Pressing a pipette's button meets a first, sprung stop at the end of the measured stroke. Pressing harder moves on to a second, hard stop. This piece makes both. Depths count down from a shoulder in the housing.

- At rest the piece is held up against the shoulder. The bore above it is Ø11 mm; below, it is Ø12.7 mm and widens downward.
- The piston's flange, Ø10.4 mm, lands on the piece from above, level with the shoulder.
- A fixed flat ring, Ø6.7 to Ø12.5 mm, lies at 17 mm. The piece must travel 4 mm and stop on it.
- A spring stands on that ring: Ø12.4 mm outside, 1 mm wire. It must push with 11 N at rest, which it does at 15.5 mm length.
- A second spring, Ø5.4 mm, moves through the middle.
- The thumb may press with 40 N, hundreds of times a day.
- Quantity: 10,000 a year.

With 17 mm between shoulder and ring and 4 mm of travel, the piece must be 13 mm long. The spring's 15.5 mm sets its seat 1.5 mm below the shoulder, which gives the flange's thickness.

So it is a flanged sleeve. The flange, Ø12.5 mm, bears on the shoulder from Ø11 mm outward and offers the piston its top face inside that. The skirt, Ø10 mm at the flange, fits inside the blow-out spring's 10.4 mm and keeps it upright. Its lower end is the second stop: 40 N on the ring there is about 1 MPa. The bore is 6.2 mm at its tightest, so the inner spring passes clear.

Acetal takes the knocks and slides in the housing without grease. The piece is injection moulded and parts under the flange. Skirt and bore taper slightly for release, and a flat on the flange, 0.5 mm deep, hides the gate.

CAD program (CadQuery, mm):

```python
"""Stop collar, flange up.

Z = 0 is the skirt's lower end; at rest the housing's shoulder is at Z = 13.
SEAT_TOP and FIRST_STOP are the heights of the fixed ring and the shoulder in
the whole pipette; only the 17 mm between them counts here.
"""

import cadquery as cq

BLOW_OUT = 4
SEAT_TOP = -5.5
FIRST_STOP = 11.5
COLLAR_D, COLLAR_T, GATE_FLAT = 12.5, 1.5, 0.5

# The flange is the first stop; the skirt's lower end lands on the fixed ring as the second
h = FIRST_STOP - SEAT_TOP - BLOW_OUT
collar = (
    cq.Workplane("XZ")
    .polyline([(3.25, 0), (4.85, 0), (5, h - COLLAR_T), (COLLAR_D / 2, h - COLLAR_T), (COLLAR_D / 2, h), (3.1, h)])
    .close()
    .revolve(360, (0, 0), (0, 1))
)
gate = (
    cq.Workplane("YZ", origin=(COLLAR_D / 2 - GATE_FLAT, 0, 0))
    .rect(2 * COLLAR_D, 4 * h)
    .extrude(COLLAR_D)
)

result = collar.cut(gate)
```
